- Carries a hand-cranked engine model on a school bench and houses its battery and wiring. 5,000 a year.
- Datum: centre of the footprint; x right, y front.
- Engine frame: stands on top on two skids, 14 x 52 mm. Four 2.9 mm tapping screws come from above at x −29 and 23, y 10.5 and −25.5. The gate scar under one skid, at (−29, 17.5), needs a recess 7 mm across and 0.4 mm deep.
- AA holder underneath: 2.2 mm screws at x −50 and 14, y 28.5. Holder and cell hang 16 mm below their seat.
- Fuse tags underneath: 2.2 mm screws at x −69 and −47, y −1.5.
- Rocker switch: cut-out 12.9 x 19.8 mm at (−71, 35.5), panel 2 to 3 mm, 17 mm deep below the top.
- Two M4 binding posts at x −29 and 10, y −46; cable exit for a 4 mm sleeve at (24, −46).
- Loads: the frame can pull up with 75 N at each screw at y −25.5. The crank handle, pressed down with 100 N, reaches y 57.
- At most 200 x 140 mm.

The battery sets the height. A 2.5 mm top, 6 mm bosses and 16 mm of holder and cell make 24.5 mm, so a base 28.5 mm high keeps the cell 4 mm off the bench. The footprint is 176 x 116 mm; its front feet reach y 58, just beyond the handle's axis, so a push down doesn't tip the model forward.

It is one ABS injection moulding, open below and drawn straight up and down. The sides lean 3 degrees, and every boss and rib has draft. The 2.5 mm top also suits the switch's panel range.

The frame's screws pull hardest. Their bosses are 6.5 mm across and 13 mm deep, and two ribs of the same depth, 1.6 mm thick, run the full length through both screw rows. The ribs spread the pull, and are thinner than the top so that they sink it little. Four corner feet, 4 mm high, carry the whole.

The model, in FreeCAD:

```python
"""Base."""

import math

import FreeCAD as App
import Part
from FreeCAD import Vector

DRAFT, SEAT_DRAFT = 1, 0.6
WALL, THICK_WALL = 2.5, 3
PILOT = 2.3
SMALL_PILOT = 1.7
BOSS_D = 6.5
STUD_CLEAR = 4.2
BASE_L, BASE_W, BASE_H, BASE_R = 176, 116, 28.5, 11
BASE_X, BASE_Y = 3, -18.5  # the footprint's middle, from the axis of the engine's cylinder; the places below are from that axis too, and at() brings them to the footprint's middle
FOOT_H, FOOT_L, FOOT_PROUD, RIM_H, BASE_DRAFT, BASE_EDGE = 4, 16, 1, 3, 3, 5
RIB_T, RIB_H, HOLDER_BOSS_H, FUSE_BOSS_H = 1.6, 13, 6, 7
TERMINAL_X, TERMINAL_Y, LOOM_OUT_X, LOOM_OUT_D = (-26, 13), -64.5, 27, 4.5
CELL_X, CELL_Y, HOLDER_PITCH = -15, 10, 64
SWITCH_X, SWITCH_Y, SWITCH_CUTOUT = -68, 17, (12.9, 19.8)  # for a 21 x 15 snap-in rocker switch in a panel of 2 to 3
FUSE_X = -55
FUSE_Y = -20
FUSE_PITCH = 5.1
TAG_REACH = 8.5
FUSE_SCREWS = [(FUSE_X + s * (FUSE_PITCH / 2 + TAG_REACH), FUSE_Y) for s in (-1, 1)]
FLOOR_SCREWS = [(x, y) for x in (-26, 26) for y in (-8, -44)]
CASE_GATE = (FLOOR_SCREWS[0][0], -1)  # under a skid
SIDES = (-1, 1)
UP, DOWN = Vector(0, 0, 1), Vector(0, 0, -1)


def lean(height, draft):
    return abs(height) * math.tan(math.radians(draft))


def rounded_rect(length, width, radius, z):
    x, y = length / 2 - radius, width / 2 - radius
    corners = [(x, y, 0), (-x, y, 90), (-x, -y, 180), (x, -y, 270)]
    arcs = [Part.makeCircle(radius, Vector(cx, cy, z), UP, a, a + 90) for cx, cy, a in corners]
    lines = [Part.makeLine(a.Vertexes[-1].Point, b.Vertexes[0].Point) for a, b in zip(arcs, arcs[1:] + arcs[:1])]
    return Part.Wire([edge for pair in zip(arcs, lines) for edge in pair])


def block(length, width, radius, z, height, draft):
    """A rounded block that narrows from z on."""
    d = lean(height, draft)
    start = rounded_rect(length, width, radius, z)
    end = rounded_rect(length - 2 * d, width - 2 * d, radius - d, z + height)
    return Part.makeLoft([start, end], True, True)


def bar(length, thickness, z, height, draft):
    """A bar along x whose long sides lean in from z on."""
    x, a = -length / 2, thickness / 2
    b = a - lean(height, draft)
    profile = Part.makePolygon([
        Vector(x, -a, z),
        Vector(x, a, z),
        Vector(x, b, z + height),
        Vector(x, -b, z + height),
        Vector(x, -a, z),
    ])
    return Part.Face(profile).extrude(Vector(length, 0, 0))


def round_top(shape, z, radius):
    return shape.makeFillet(radius, [e for e in shape.Edges if e.CenterOfMass.z > z - 0.01])


def base_room():
    flare = lean(RIM_H, BASE_DRAFT)
    room = block(
        BASE_L - 4 * WALL + 2 * flare,
        BASE_W - 4 * WALL + 2 * flare,
        BASE_R - 2 * WALL + flare,
        FOOT_H,
        ceiling - FOOT_H,
        BASE_DRAFT,
    )
    return round_top(room, ceiling, BASE_EDGE - WALL)


def feet(height, draft):
    inside = block(BASE_L - 2 * THICK_WALL, BASE_W - 2 * THICK_WALL, BASE_R - THICK_WALL, FOOT_H, height, -draft)
    along_x = bar(2 * BASE_L, BASE_W - 2 * FOOT_L, FOOT_H, height, -draft)
    along_y = bar(2 * BASE_L, BASE_L - 2 * FOOT_L, FOOT_H, height, -draft).rotated(Vector(0, 0, 0), UP, 90)
    return block(BASE_L, BASE_W, BASE_R, FOOT_H, height, draft).cut(inside).cut(along_x).cut(along_y)


ceiling = BASE_H - WALL
at = lambda x, y: (x - BASE_X, y - BASE_Y)
case_screws = [at(x, y) for x, y in FLOOR_SCREWS]
small_bosses = [([at(CELL_X + s * HOLDER_PITCH / 2, CELL_Y) for s in SIDES], HOLDER_BOSS_H), ([at(x, y) for x, y in FUSE_SCREWS], FUSE_BOSS_H)]

base = block(BASE_L - 2 * WALL, BASE_W - 2 * WALL, BASE_R - WALL, FOOT_H + RIM_H, BASE_H - FOOT_H - RIM_H, BASE_DRAFT)
base = round_top(base, BASE_H, BASE_EDGE)
rim = block(BASE_L - 2 * FOOT_PROUD, BASE_W - 2 * FOOT_PROUD, BASE_R - FOOT_PROUD, FOOT_H, RIM_H, DRAFT)

# the corner feet stand proud of the rim
base = base.fuse(rim).fuse(feet(-FOOT_H, BASE_DRAFT)).fuse(feet(RIM_H, DRAFT)).removeSplitter()
base = base.cut(base_room())

# ribs
inner = []
for _, y in case_screws[:2]:
    rib = bar(BASE_L - 4 * WALL + 0.4, RIB_T, ceiling, -RIB_H, SEAT_DRAFT)
    rib.translate(Vector(0, y, 0))
    inner.append(rib)
for screws, height in ((case_screws, RIB_H), *small_bosses):
    # screw bosses
    for x, y in screws:
        inner.append(Part.makeCone(BOSS_D / 2, BOSS_D / 2 - lean(height, DRAFT), height, Vector(x, y, ceiling), DOWN))
base = base.fuse(inner).removeSplitter()

holes = []
for screws, height in small_bosses:
    for x, y in screws:
        holes.append(Part.makeCylinder(SMALL_PILOT / 2, height, Vector(x, y, ceiling), DOWN))

pilot_r = PILOT / 2 - 0.05
pilot_depth = WALL + RIB_H
for x, y in case_screws:
    holes.append(Part.makeCone(pilot_r, pilot_r + lean(pilot_depth, SEAT_DRAFT), pilot_depth, Vector(x, y, BASE_H), DOWN))
for terminal_x in TERMINAL_X:
    holes.append(Part.makeCylinder(STUD_CLEAR / 2, BASE_H, Vector(*at(terminal_x, TERMINAL_Y), BASE_H), DOWN))
holes.append(Part.makeCylinder(LOOM_OUT_D / 2, BASE_H, Vector(*at(LOOM_OUT_X, TERMINAL_Y), BASE_H), DOWN))
holes.append(Part.makeCylinder(3.5, 0.4, Vector(*at(*CASE_GATE), BASE_H), DOWN))  # room for the engine frame's gate scar
switch_x, switch_y = at(SWITCH_X, SWITCH_Y)
holes.append(Part.makeBox(*SWITCH_CUTOUT, WALL, Vector(switch_x - SWITCH_CUTOUT[0] / 2, switch_y - SWITCH_CUTOUT[1] / 2, ceiling)))
base = base.cut(holes).removeSplitter()

result = base
Part.show(result)
```
